**Background:** a freezer's controller reads the chamber's air temperature from a small probe near the left wall. The evaporator lies behind that wall. The guard holds the probe in the air and keeps sample boxes from knocking it.

**Requirements**
- Probe: 5.8 mm in diameter and 45 mm long, hanging upright. It snaps from above into a 6 mm hole in a panel up to 1 mm thick.
- The probe must touch neither wall nor guard, and air must reach it freely.
- Wall: two M4 threaded inserts, 399.5 and 482.5 mm above the chamber floor and 228 mm from the rear wall. Their heads stand 1 mm proud.
- Room: between shelves, from 326 to 592 mm above the floor. Centred boxes stand 39 mm from the wall.
- Boxes of 0.4 kg are pushed past it by hand.
- -25 °C, frost, detergent and 70% ethanol.
- 3,000 a year.

The probe must read air, not the cold wall, so the guard is a hat-shaped cover that carries it at a distance. It is folded from 0.91 mm sheet steel, 200 mm long and 65 mm high, with an ear above and below for the screws. White powder coat protects it from damp.

It stands 25 mm deep. With the inserts' heads that makes 26 mm, which leaves 13 mm to centred boxes. The probe hangs from the top side, about 11 mm off the wall and 9 mm behind the front. The guard is high enough to leave 19 mm below its tip.

Sixty slots of 13 x 3 mm open the front to the air, and the ends are open too. The slots are too narrow for a box's corner. The bars between them are 5 mm wide both ways. So many equal openings suit a turret punch, which makes each in one hit. The top has eight 6 mm holes; one takes the probe.

The part in build123d (millimetres):

```python
"""Probe guard, drawn lying on its back: x points to the chamber's rear, y up and z away from the left wall.

The origin lies midway between the screws, on the inserts' heads. GUARD places it in the freezer, where y counts from
the cabinet's front (the chamber's rear wall is at 723) and z from the room's floor (the chamber's floor is at 114).
"""

from build123d import *

T = 0.91
CLEAR = 4.8
NUT_HEAD = 1
IN_W = 610
GUARD_L, GUARD_H, GUARD_D, GUARD_Y, GUARD_Z = 200, 65, 25, 495, 555
EAR = 18
RIGHT = Rot(0, 0, 90) * Rot(90, 0, 0)


def both(size):
    return -size, size


GUARD = Pos(NUT_HEAD - IN_W / 2, GUARD_Y, GUARD_Z) * RIGHT
GUARD_HOLES = [GUARD * Pos(x, GUARD_H / 2, GUARD_D / 2) * Rot(-90, 0, 0) for x in range(84, -85, -24)]
GUARD_SCREWS = [GUARD * Pos(0, y, T) for y in both(GUARD_H / 2 + 9)]


def folded(plane, points, t, start, end, radius=None):
    """Sheet whose middle runs through points, from start to end along the plane's normal."""
    with BuildPart() as sheet:
        with BuildSketch(plane.offset(start)):
            with BuildLine():
                FilletPolyline(*points, radius=(radius or t) + t / 2)
            trace(line_width=t)
        extrude(amount=end - start)
    return sheet.part


def mirrored(points):
    """A profile that is symmetric about its second axis, from one half."""
    return [(-a, b) for a, b in reversed(points)] + points


def pierce(home, places, d, depth=34):
    """Holes at places of the product, in the piece that stands at home."""
    with Locations(*[home.inverse() * place for place in places]):
        Cylinder(d / 2, depth, mode=Mode.SUBTRACT)


y = GUARD_H / 2 - T / 2
with BuildPart() as guard:
    add(folded(Plane.YZ, mirrored([(y, GUARD_D - T / 2), (y, T / 2), (y + EAR, T / 2)]), T, *both(GUARD_L / 2)))
    with BuildSketch():
        with GridLocations(18, 8, 10, 6):
            SlotOverall(13, 3)
    extrude(amount=GUARD_D, mode=Mode.SUBTRACT)
    pierce(GUARD, GUARD_HOLES, 6, 4)
    pierce(GUARD, GUARD_SCREWS, CLEAR)

result = guard.part
```
